Beside a 100 W halogen lamp, a collector lens and a heat filter need a common mount. Zero is the lamp side of a vertical steel sheet, 2 mm thick; positive is toward the lamp. The filament is at +39.

The lens is 30 across, with a flat rim 3 thick. It bulges 7 away from the lamp and 1.5 toward it. The lamp side of its rim must lie 22 mm from the filament, within 0.5. The filter, a disc 30 x 3, sits between lens and sheet. Our standard lens ring is M31 x 0.5 and 3 thick.

The sheet has a hole of 30. The mount must shift 1 mm any way in it, to centre on the filament, and then be clamped. Behind the sheet, 8 mm are free. At least 22 mm must stay clear for the light. No vapour when hot. 600 a year.

Heat and vapour rule out cement, so everything is stacked in one bore and held by one ring. A seat of 30.1 takes the filter at +3, then a loose spacer, then the lens with its rim at +13.8 to +16.8. That puts the rim 22.2 from the filament. The spacer is 7.8 long, so the lens's 7 mm bulge stays 0.8 off the filter. The M31 x 0.5 thread at the mouth, +20.8, takes the standard ring.

A neck threaded M28 x 1 passes the 30 hole with the 1 mm of shift asked for. It ends at -6, which leaves room for a 4 mm ring nut behind the sheet and 4 mm of air. The thread's relief lies within the sheet. A shoulder 36 across bears on the lamp side and still covers the hole when shifted.

Every face is round about one axis, so it is turned, from 6061 tube, and anodised. The light passes a 24 mm bore.

CAD program (OpenSCAD, mm):

```openscad
// Collector barrel. One ring holds heat filter, spacer and collector lens, with no cement so near the lamp

$fn = 96;

LENS_D = 30;
LENS_THREAD = 31;
LENS_PITCH = 0.5;
BARREL_THREAD = 28;
BARREL_PITCH = 1;
BARREL_BORE = 24;
BARREL_L = 20.8;  // the barrel's length puts the collector's focus on the filament
LENS_BORE = LENS_D + 0.1;
LENS_SEAT = [[LENS_THREAD - LENS_PITCH, 5.5], [LENS_THREAD, 4.5]];  // diameter, depth from the top
FILTER_SEAT = 3;

// The profile of an outside thread, from its chamfered tip up to the relief at its shoulder.
function threaded_end(d, pitch, tip, shoulder) =
    let (root = d / 2 - 0.7 * pitch, relief = shoulder - 2 * pitch)
    [[root, tip], [d / 2, tip + 0.7 * pitch], [d / 2, relief], [root, relief], [root, shoulder]];

// The stepped bore, from the top down to the filter's seat.
seat = [
    [LENS_SEAT[1][0] / 2, BARREL_L],
    [LENS_SEAT[1][0] / 2, BARREL_L - LENS_SEAT[1][1]],
    [LENS_SEAT[0][0] / 2, BARREL_L - LENS_SEAT[1][1]],
    [LENS_SEAT[0][0] / 2, BARREL_L - LENS_SEAT[0][1]],
    [LENS_BORE / 2, BARREL_L - LENS_SEAT[0][1]],
    [LENS_BORE / 2, FILTER_SEAT]
];

rotate_extrude()
    polygon(concat(
        [[BARREL_BORE / 2, -6]],
        threaded_end(BARREL_THREAD, BARREL_PITCH, -6, 0),
        [[18, 0], [18, BARREL_L]],
        seat,
        [[BARREL_BORE / 2, FILTER_SEAT]]
    ));
```
